The hinged lid of a robot vacuum's dust container is an ABS tray that holds a filter and needs a permanent, airtight cover. Measured from the tray's rim and front edge, the tray is 121.4 mm wide and 84.6 mm long, with a rear edge of 149.1 mm radius, 1.8 mm walls and a floor 10.2 mm down; the filter, 96 × 50 mm, lies 20.5 to 70.5 mm back with its top 3.2 mm down, and clean air leaves through the front wall. A fixed shell passes 1.9 mm above the rim, suction of 4,000 Pa pulls cover and filter toward each other, and the lid, when folded right back, rests on this cover 3.5 to 19.5 mm from the front edge. The need is 60,000 a year.

ABS matches the tray, so the two can be welded by ultrasound into an airtight box. A flat plate on the tray's flat rim would melt unevenly and could leak, so the plate's underside has an energy director: a ridge 0.6 mm wide and 0.5 mm high, tapered to an edge, along the middle of the tray's 1.8 mm walls. It is left out over the air's outlet, 43 mm wide, where the front wall is open up to the rim. The ridge's section of 0.15 mm² melts into a film about 0.1 mm thick between plate and rim. The plate is 1.5 mm thick and so stays 0.3 mm below the shell. A 1 mm rim round the rear of its underside drops inside the tray's walls with 0.15 mm of play and locates it for the weld.

Suction lifts a clogged filter with up to 4,000 Pa × 0.0048 m² = 19 N. Two ribs, 3.2 mm deep, reach down to within the film's 0.1 mm of the filter's frame near its ends and hold it there.

Where the opened lid comes to rest, the plate is 2.5 mm thick over a 16 mm strip. Four struts carry that strip to the tray's floor, once it has given by the 0.1 mm of the weld's film; they are 1.2 mm thin and lie along the air's path to the front. A recess of 17 × 6.4 mm near the rear edge takes a fingertip. The part is moulded, with the gate in the middle of the plate.

The model, in CadQuery:

```python
"""Filter cover. x points forward and z up; the tray's front edge is at x = -64.5 and its rim at z = 70."""

import math

import cadquery as cq

DRAFT = 1.0
RIB_DRAFT = 0.6
BIN_FRONT = -64
BIN_SEAM = 55.5
BIN_TOP = 71.5
LID_Y = 60.7
LID_R = 149.1
LID_TOP = 70
GASKET_Z = BIN_SEAM + 1.2
GASKET_T = 1.5
FILTER = (-135, -85, -48, 48)
LID_FLOOR = GASKET_Z + GASKET_T + 0.1
STRUT_X = -76
STRUT_Y = (-55, -18, 18, 55)
OUTLET_Y = (14, 57)  # the air's outlet in the tray's front wall, open up to the rim
DIRECTOR = (0.6, 0.5)  # width and height of the energy director


def level(z):
    return cq.Workplane("XY", origin=(0, 0, z))


def spread(height, draft):
    return height * math.tan(math.radians(draft))


def block(x0, x1, y0, y1, start, end, draft=0):
    """A block whose walls lean in by draft from start to end."""
    return (
        level(start)
        .moveTo((x0 + x1) / 2, (y0 + y1) / 2)
        .rect(x1 - x0, y1 - y0)
        .extrude(end - start, taper=draft)
    )


def lid(less, start, end, draft=0):
    disc = level(start).circle(LID_R - less).extrude(end - start, taper=draft)
    return block(-170, BIN_FRONT - 0.5 - less, -LID_Y + less, LID_Y - less, start, end, draft).intersect(disc)


def lid_wall(outer, inner, height, draft):
    """A wall along the lid's outline, down from the rim; both its sides lean in."""
    tip = LID_TOP - height
    return lid(outer, LID_TOP, tip, draft).cut(lid(inner - spread(height, draft), tip, LID_TOP, draft))


def rib(length, width, places, root, tip):
    """Drafted ribs and walls; length and width are those of their tip."""
    grow = 2 * spread(root - tip, RIB_DRAFT)
    return (
        level(root)
        .pushPoints(places)
        .rect(length + grow, width + grow)
        .extrude(tip - root, taper=RIB_DRAFT)
    )


grip = (FILTER[0] - 6.7, 0)
cover = lid(0.1, LID_TOP, BIN_TOP)

# locates it for the weld
locator = lid_wall(1.95, 2.95, 1, DRAFT).intersect(
    block(-200, FILTER[1], -200, 200, LID_TOP, LID_TOP - 1, DRAFT)
)
cover = cover.union(locator)

# Energy director along the middle of the tray's 1.8 mm walls, tapered to an edge
lean = spread(DIRECTOR[1], 30)
outlet = block(
    STRUT_X, 0, OUTLET_Y[0] - lean, OUTLET_Y[1] + lean, LID_TOP - DIRECTOR[1], LID_TOP, 30
)
ridge = lid_wall(0.9 - DIRECTOR[0] / 2, 0.9 + DIRECTOR[0] / 2, DIRECTOR[1], 30).cut(outlet)
cover = cover.union(ridge)

filter_x = (FILTER[0] + FILTER[1]) / 2
cover = cover.union(
    rib(
        FILTER[1] - FILTER[0] - 2,
        1.2,
        [(filter_x, FILTER[2] + 1.5), (filter_x, FILTER[3] - 1.5)],
        LID_TOP,
        LID_FLOOR + 8.5,
    )
)

# A thicker strip, and struts that stand on the lid's floor, where the opened cover meets the container's front edge
strip = cq.Sketch().rect(16, 2 * LID_Y - 4).vertices().fillet(1)
cover = cover.union(
    cq.Workplane("XY", origin=(STRUT_X, 0, LID_TOP)).placeSketch(strip).extrude(-1, taper=DRAFT)
)
cover = cover.union(rib(12, 1.2, [(STRUT_X, y) for y in STRUT_Y], LID_TOP - 1, LID_FLOOR + 1.5))

cover = cover.union(level(LID_TOP).pushPoints([grip]).slot2D(20, 9.4, 90).extrude(-4, taper=DRAFT))
# finger grip
cover = cover.cut(
    level(BIN_TOP)
    .pushPoints([grip])
    .slot2D(17, 6.4, 90)
    .extrude(LID_TOP - 2.5 - BIN_TOP, taper=DRAFT)
)

result = cover
```
